We need 40 stiffeners a year for the long sides of a rover's hatch, where a 4 mm nylon deck would sag under the lid's rubber seal and let rain in. From the middle of the hatch's side edge, which is 618 mm long, the seal runs 20 mm outward and presses down with 0.04 N per millimetre, and M4 clearance holes lie 8 mm outward at ±100 and ±300 mm. Battery packs are lifted through the opening, so nothing may stand into it, and the nylon can shrink by 0.3% or grow by 1.4%.

A light, even load over a long edge asks for stiffness more than strength. An angle folded from 2 mm aluminium 5052, 26 mm wide and 30 deep, gives about 9,700 mm⁴, but an angle that is free to bend sideways too is only as stiff as 5,900 mm⁴. Held only at its ends, it would sag 5 x 0.04 x 630⁴ / (384 x 70,000 x 5,900) = 0.20 mm, little beside a rubber seal's squeeze.

At 630 mm it passes the hatch by 6 mm at each end. Its free edge stays 2 mm outside the opening, clear of the packs, and the deep leg hangs 26 to 28 mm out, just beyond the seal's line.

The holes are slots along the rail, 4.5 mm wide with 5.1 mm of travel at the end screws, so the nylon can change length without bowing. Laser and one fold suffice.

The part in CadQuery (millimetres):

```python
"""Hatch rail, drawn upside down: z = 0 lies against the deck's underside and z points down.

x = 0 is the middle of the hatch's side; y = 0 is the rail's free edge, 2 mm outside the hatch, and y runs outward."""

import cadquery as cq

CLEAR = {3: 3.4, 4: 4.5, 5: 5.5, 6: 6.6, 8: 9}
SHEET, THIN_SHEET = 3, 2
BEND_RADIUS = {SHEET: 4, THIN_SHEET: 2}
SHELL_SHRINKS = 0.003
SHELL_GROWS = 0.014
HATCH_RAIL_LENGTH = 630
HATCH_RAIL_SIZE = (26, 30)
HATCH_RAIL_SCREWS = [(x, 6) for x in (-300, -100, 100, 300)]


def folded(width, depth, thickness, length):
    """A sheet that is bent along x into an angle; width and depth are its outer sizes."""
    inside = (0, width - thickness, thickness)
    outside = (0, width, 0)
    return (
        cq.Workplane("YZ")
        .polyline([
            (0, 0),
            (width, 0),
            (width, depth),
            (width - thickness, depth),
            (width - thickness, thickness),
            (0, thickness),
        ])
        .close()
        .extrude(length / 2, both=True)
        .edges(cq.selectors.NearestToPointSelector(inside))
        .fillet(BEND_RADIUS[thickness])
        .edges(cq.selectors.NearestToPointSelector(outside))
        .fillet(BEND_RADIUS[thickness] + thickness)
    )


length = HATCH_RAIL_LENGTH
screws = HATCH_RAIL_SCREWS

angle = folded(*HATCH_RAIL_SIZE, THIN_SHEET, length)
for x, y in screws:
    slot = (
        cq.Workplane("XY")
        .center(x * (1 + (SHELL_GROWS - SHELL_SHRINKS) / 2), y)
        .slot2D((SHELL_GROWS + SHELL_SHRINKS) * abs(x) + CLEAR[4], CLEAR[4])  # the shell may swell along it
        .extrude(THIN_SHEET)
    )
    angle = angle.cut(slot)

result = angle
```
